The landing gear of a spraying drone hangs from hangers under its frame. Each hanger cups a level leg tube from one side; this part closes the joint from the other.

From the tube's axis, X away from the hanger:

- the tube is 20 mm outside with a 1.5 mm wall, and has a 5.5 mm hole through it along X;
- the hanger's half seat ends at X −3, is 14 mm thick along the tube, and has an M5 thread in line with the hole;
- the top of a plastic tank lies 14 mm below the axis;
- a hard landing puts 276 N upright on the joint and tries to turn the tube with 14 N m;
- the joint must stay tight under vibration, spray and washing.

Four go in each drone, 800 a year.

The hanger's cup stops 3 mm short of the tube's centre, so an upright load also wedges the tube outward. At the cup's edge that is 276 × 3 / 9.5 = 87 N, which this part must hold. The twist is taken by the M5 screw, which passes through the saddle and the tube into the hanger.

I mill the saddle from 6061-T6, 14 mm thick to match the hanger. Its 20 mm seat begins 4 mm beyond the tube's centre. That leaves 7 mm between saddle and hanger, so the screw always clamps the tube before the two parts can meet.

Behind the tube there are 4 mm of metal under the screw head. The block is 22 mm high, which keeps it 3 mm clear of the tank. Its outer corners have a 6 mm radius, and the 10 mm flat between them seats a 9.5 mm button head. The only hole is a plain 5.5 mm one; the thread stays in the hanger.

The model, in OpenSCAD:

```openscad
// Saddle.

$fn = 96;

CLEAR = 5.5;  // clearance hole
GEAR_D = 20;
HANGER_T = 14;
SADDLE_T = 4;
SADDLE_H = 22;
SADDLE_GAP = 4;
SADDLE_X = GEAR_D / 2 + SADDLE_T;
CORNER_R = 6;
eps = 0.01;

function arc(center, r, from, to, steps = 24) = [
    for (i = [0 : steps])
        let (a = from + (to - from) * i / steps)
            center + r * [cos(a), sin(a)]
];

module outline() {
    x = SADDLE_X - CORNER_R;
    y = SADDLE_H / 2 - CORNER_R;
    polygon(concat(
        [[SADDLE_GAP, -SADDLE_H / 2]],
        arc([x, -y], CORNER_R, -90, 0),
        arc([x, y], CORNER_R, 0, 90),
        [[SADDLE_GAP, SADDLE_H / 2]]
    ));
}

module saddle() {
    difference() {
        linear_extrude(HANGER_T, center = true)
            difference() {
                outline();
                circle(d = GEAR_D, $fn = 192);
            }
        translate([SADDLE_X + eps, 0, 0])
            rotate([0, -90, 0])
                cylinder(d = CLEAR, h = SADDLE_T + 2 + eps);
    }
}

saddle();
```
